This sleeve joins a cargo drone's folding arm to its frame. Distances run outward along the arm from the frame's face. The frame offers a 76 mm socket, 75 mm deep, with a level M8 screw from each side at −20 mm. The arm's end meets the sleeve at 147 mm, on a ring 80 to 90 mm across. A union nut, M94 × 3, pulls them together with 27 to 40 kN. A link 32 mm wide swings on a 10 mm pin at 105 mm, 46 mm from the axis, 10.5° above level. An 8 mm sprung pawl faces the nut at 119 mm, on the underside, 52 mm from the axis and 10.5° off plumb towards the hinge. It reaches 12 mm into the sleeve and 4.5 mm out of it, stands on a spring 12 mm long, and is drawn back 4.5 mm by a 4 mm knob that sits at 112.5 mm. Cables pass through in a 72 mm bush, 12 mm long, at 10 mm. Hover bends the sleeve with 1.05 kN m at the frame and 0.93 kN m at the joint. Two of the six must mark the nose. Yearly need: 240.

Most surfaces are round and share one axis, so I turn the sleeve from thick 7075 tube in two chuckings and mill only the hinge side, flat, pawl guide and joint pads.

A 75.9 mm spigot, 72 mm long, is bonded into the socket; the two screws back up the glue. At the frame's face the section is 75.9 mm outside and 66 mm inside, which gives 57 MPa in hover, before the notch effect of the step.

A plain ring face would need about 46 kN to stay shut under 0.93 kN m, more than the nut can promise. A level band 66 mm wide, cut 0.5 mm deep, leaves a pad above and one below. These stay shut from 27 kN.

A 120 mm flange carries the pawl and a fork 50 mm wide, with a 32.2 mm slot for the link. Four sleeves are anodised bright and two red.

CAD program (OpenSCAD, mm):

```openscad
/*
Root sleeve.

z points out along the arm from the frame's face; y points to the hinge, 10.5° above level, and x down, 10.5° off plumb.
BLOCK_R and the other stations along the arm count from the drone's centre, 765 mm behind that face.
*/

$fn = 96;
eps = 0.01;

PIN_PLAY = 0.02;  // over the hinge pin in its reamed hole
BLOCK_R = 765;
SPIGOT_D = 76;
SPIGOT_L = 72;
ROOT_BOLT_R = 745;
FIT_HOLE_8 = 8.2;
ROOT_D = 88;
ROOT_BORE = 66;
FLANGE_D = 120;
CONE_R = 845;
FLANGE_FROM = 858;
FLANGE_TO = 884;
FLANGE_FLAT = 54;
NOSE_BORE = 80;
NOSE_FROM = 803;
LOOM_SEAT = 72;
LOOM_R = 775;
LOOM_T = 12;
THREAD_D = 94;
THREAD_RELIEF = 6;
RELIEF_D = 90;
JOINT_R = 912;
FACE_RELIEF = [66, 0.5];  // width and depth of a level cut across the joint face, which leaves a pad above and one below
HINGE_R = 870;
HINGE_Z = 46;
HINGE_D = 10;
EAR_W = 50;
EAR_FLOOR = 37;
HINGE_TILT = 10.5;
LINK_W = 32;
LINK_PLAY = 0.2;
LINK_LOW = 26;
SLOT_FROM = 852;
CATCH_R = 52;
CATCH_D = 8;
CATCH_L = 12;
CATCH_OUT = 4.5;
CATCH_PLAY = 0.1;
KNOB_Z = -6.5;
KNOB_D = 4;
KNOB_SLOT = 4.2;
CATCH_SPRING_FITTED = 12;
CATCH_HOLE = CATCH_L + CATCH_SPRING_FITTED;

// Height above the frame's face of a station along the arm.
function z(r) = r - BLOCK_R;

module rounded_rectangle(width, height, r) {
    hull()
        for (x = [-1, 1], y = [-1, 1])
            translate([x * (width / 2 - r), y * (height / 2 - r)])
                circle(r);
}

// From the spigot's inner end, past the frame's face at z = 0, to the joint face; its nose is threaded for the union nut.
module root_section() {
    spigot = SPIGOT_D / 2 - 0.05;
    bore = ROOT_BORE / 2;
    wide = NOSE_BORE / 2;
    crest = THREAD_D / 2;
    relief = RELIEF_D / 2;
    polygon([
        [bore, 1 - SPIGOT_L],
        [bore + 1, -SPIGOT_L],
        [spigot - 1, -SPIGOT_L],
        [spigot, 1 - SPIGOT_L],
        [spigot, 0],
        [ROOT_D / 2, 0],
        [ROOT_D / 2, z(CONE_R)],
        [FLANGE_D / 2, z(FLANGE_FROM)],
        [FLANGE_D / 2, z(FLANGE_TO) - 0.5],
        [FLANGE_D / 2 - 0.5, z(FLANGE_TO)],
        [relief, z(FLANGE_TO)],
        [relief, z(FLANGE_TO + THREAD_RELIEF)],
        [crest, z(FLANGE_TO + THREAD_RELIEF)],
        [crest, z(JOINT_R - 2)],
        [relief, z(JOINT_R)],
        [wide + 0.5, z(JOINT_R)],
        [wide, z(JOINT_R - 0.5)],
        [wide, z(NOSE_FROM)],
        [LOOM_SEAT / 2, z(LOOM_R + LOOM_T)],
        [LOOM_SEAT / 2, z(LOOM_R)],
        [bore, z(LOOM_R)]
    ]);
}

// Across the arm and along it; its ends stop the pawl.
module knob_slot() {
    translate([0, z(FLANGE_TO) + KNOB_Z - CATCH_OUT / 2])
        hull()
            for (side = [-1, 1])
                translate([0, side * (KNOB_D + CATCH_OUT - KNOB_SLOT) / 2])
                    circle(d = KNOB_SLOT);
}

module face_relief() {
    rotate(-HINGE_TILT)
        square([FACE_RELIEF[0], FLANGE_D], center = true);
}

// A cut from the hinge's side down to floor, its plan drawn across the arm and along it.
module pocket(floor) {
    translate([0, floor + 60, 0])
        rotate([90, 0, 0])
            linear_extrude(60)
                children();
}

// The two sides of the fork, and the link's slot.
module root_pockets() {
    pocket(EAR_FLOOR)
        for (side = [-1, 1])
            translate([side * (EAR_W / 2 + 30), z(FLANGE_TO + THREAD_RELIEF) - 25])
                rounded_rectangle(60, 50, 6.5);
    pocket(LINK_LOW - 2)
        translate([0, z(SLOT_FROM) + 50])
            rounded_rectangle(LINK_W + LINK_PLAY, 100, 6.5);
}

difference() {
    rotate_extrude($fn = 240)
        root_section();

    // flat on the flange
    translate([0, -FLANGE_FLAT - 10, z(HINGE_R)])
        cube([FLANGE_D + 2, 20, 80], center = true);

    translate([0, 0, z(JOINT_R) - FACE_RELIEF[1]])
        linear_extrude(FACE_RELIEF[1] + 1)
            face_relief();

    root_pockets();

    // hinge pin
    translate([0, HINGE_Z, z(HINGE_R)])
        rotate([0, 90, 0])
            cylinder(d = HINGE_D + PIN_PLAY, h = FLANGE_D + 2, center = true);

    // root bolt
    translate([0, 0, z(ROOT_BOLT_R)])
        rotate([0, 0, -HINGE_TILT])
            rotate([90, 0, 0])
                cylinder(d = FIT_HOLE_8, h = FLANGE_D, center = true);

    // catch and the slot for its knob
    translate([CATCH_R, 0, z(FLANGE_TO) - CATCH_HOLE])
        cylinder(d = CATCH_D + CATCH_PLAY, h = CATCH_HOLE + eps);
    translate([CATCH_R, 0, 0])
        rotate([90, 0, 90])
            linear_extrude(FLANGE_D / 2)
                knob_slot();
}
```
